This is the front end of a tool that carries one pencil lead and dips it into a mechanical pencil. The lead is 0.57 mm thick and 60 mm long. It is pushed in from the front until 12 mm stick out, and 5 mm of that enter the pencil, so the part must not crowd the pencil's point.

Behind it is an 8 mm round nose with an M5 thread 8 mm deep, its first 1.8 mm opened to 5.5 mm. Behind the thread there is a 3 mm way for the lead's tail, which may reach up to 34 mm behind the nose's front face.

A bought rubber retainer, 2 mm across and 3 mm long, grips the lead and must let it slip before it breaks. It has to sit close to where the lead is guided. Forces are a few newtons. We need 1,500 a year, and spares.

The small hole rules this part. A 0.6 mm bore guides the 0.57 mm lead with 0.03 mm of play, but such a drill can't go deep. So only the front 4 mm are that narrow, and a 2 mm bore comes from behind to meet them. Its end is the seat for the retainer, right behind the guide.

Free-cutting steel 11SMnPb30 breaks its chips short, which helps so fine a drill, and the whole part is turned from bar. It is blackened.

A countersink, 1.6 mm wide at its mouth, leads a new lead into the bore. The nose's 8 mm diameter runs on for 4 mm, then a 12 mm cone narrows to 3 mm at the front, away from the pencil. The body is 16 mm long, so 60 − 12 − 16 = 32 mm of lead lie behind the nose's face, within the 34 mm allowed. A 6 mm M5 stud screws into the nose, so a worn tip is quickly changed.

The part in build123d (millimetres):

```python
"""Lead tip."""

import math
from typing import NamedTuple
from build123d import *

LEAD_IN = 0.5
PITCH = {2.5: 0.45, 3: 0.5, 4: 0.7, 5: 0.8, 6: 1, 8: 1.25}
NOSE_D = 8
TIP_LENGTH = 16
TIP_STUD = 6
LEAD_BORE = 0.6
LEAD_GUIDE = 4
RETAINER_D = 2


class Side(NamedTuple):
    """A face to work from: u and v lie in it, up points away from the metal."""
    origin: Vector
    u: Vector
    v: Vector
    up: Vector

    def at(self, u=0, v=0, w=0):
        return self.origin + self.u * u + self.v * v + self.up * w

    def raised(self, w):
        return self._replace(origin=self.at(w=w))

    def place(self, u=0, v=0, w=0):
        return Plane(self.at(u, v, w), x_dir=self.u, z_dir=self.up).location


def at_y(y=0, way=1):
    return Side(Vector(0, y, 0), Vector(1, 0, 0), Vector(0, 0, 1), Vector(0, way, 0))


def at_z(z=0, way=1):
    return Side(Vector(0, 0, z), Vector(1, 0, 0), Vector(0, 1, 0), Vector(0, 0, way))


def outline(side, corners, w=0):
    """A closed wire through corners (u, v) or (u, v, radius)."""
    points, bends = [side.at(*c[:2], w) for c in corners], []
    for k, (here, corner) in enumerate(zip(points, corners)):
        r = corner[2] if len(corner) > 2 else 0
        back, on = (points[k - 1] - here).normalized(), (points[(k + 1) % len(points)] - here).normalized()
        half = math.radians(back.get_angle(on)) / 2
        bends.append((here + back * (r / math.tan(half)), here + (back + on).normalized() * (r / math.sin(half) - r), here + on * (r / math.tan(half))) if r else (here,))
    edges = []
    for bend, following in zip(bends, bends[1:] + bends[:1]):
        if len(bend) > 1:
            edges.append(Edge.make_three_point_arc(*bend))
        if (following[0] - bend[-1]).length > 1e-6:
            edges.append(Edge.make_line(bend[-1], following[0]))
    return Wire(edges)


def rod(side, d, w0, w1, centre=(0, 0)):
    return Solid.make_cylinder(d / 2, abs(w1 - w0), Plane(side.at(*centre, min(w0, w1)), x_dir=side.u + side.v * 0.1, z_dir=side.up))


def cone(side, d0, d1, w0, w1, centre=(0, 0)):
    return Solid.make_cone(d0 / 2, d1 / 2, w1 - w0, Plane(side.at(*centre, w0), x_dir=side.u + side.v * 0.1, z_dir=side.up))


def turned(outer, inner=()):
    """The section of a turned piece, to revolve about z."""
    return Face(outline(at_y(), [*outer, *(inner[::-1] or [(0, outer[-1][1]), (0, outer[0][1])])]))


class LeadIn(NamedTuple):
    """The countersink at the mouth of a bore, in the face at side."""
    name: str
    side: Side
    centre: tuple
    d: float

    def solids(self):
        return [cone(self.side, self.d - LEAD_IN, self.d + 4 * LEAD_IN, -1.5 * LEAD_IN, LEAD_IN, self.centre)]


class Holes(NamedTuple):
    """Holes from side: drill, flat (a counterbore), ream or tap. above: metal that stands over the side."""
    name: str
    side: Side
    points: list
    d: float
    depth: float
    kind: str = "tap"
    above: float = 0

    def solids(self):
        tap_drill = [rod(self.side, self.d - PITCH[self.d], -self.depth - 2 * PITCH[self.d], -1, p) for p in self.points] if self.kind == "tap" else []
        return [rod(self.side, self.d, -self.depth, self.above, p) for p in self.points] + tap_drill


def removed(cuts):
    return [solid for cut in cuts for solid in cut.solids()]


class Turning(NamedTuple):
    """Outside and bore as half sections about z, what is drilled or milled afterwards, and the grooves."""
    outer: list
    inner: list
    cuts: list = []
    grooves: list = []


def nose_stud(length):
    """The M5 stud and the shoulder that the nose and its tip begin with."""
    return [(1.9, -length), (2.5, 0.6 - length), (2.5, 0), (NOSE_D / 2 - 0.3, 0), (NOSE_D / 2, 0.3)]


LEAD_TIP = Turning([*nose_stud(TIP_STUD), (NOSE_D / 2, TIP_LENGTH - 12), (1.5, TIP_LENGTH)], [], [
    Holes("retainer seat", at_z(-TIP_STUD, -1), [(0, 0)], RETAINER_D, TIP_STUD + TIP_LENGTH - LEAD_GUIDE, "flat"),
    LeadIn("lead-in", at_z(TIP_LENGTH), (0, 0), LEAD_BORE), Holes("guide", at_z(TIP_LENGTH), [(0, 0)], LEAD_BORE, LEAD_GUIDE + 0.5, "drill")])
turning = LEAD_TIP

with BuildPart() as part:
    revolve(turned(turning.outer, turning.inner), Axis.Z)
    if turning.cuts:
        add(removed(turning.cuts + turning.grooves), mode=Mode.SUBTRACT)

result = part.part
```
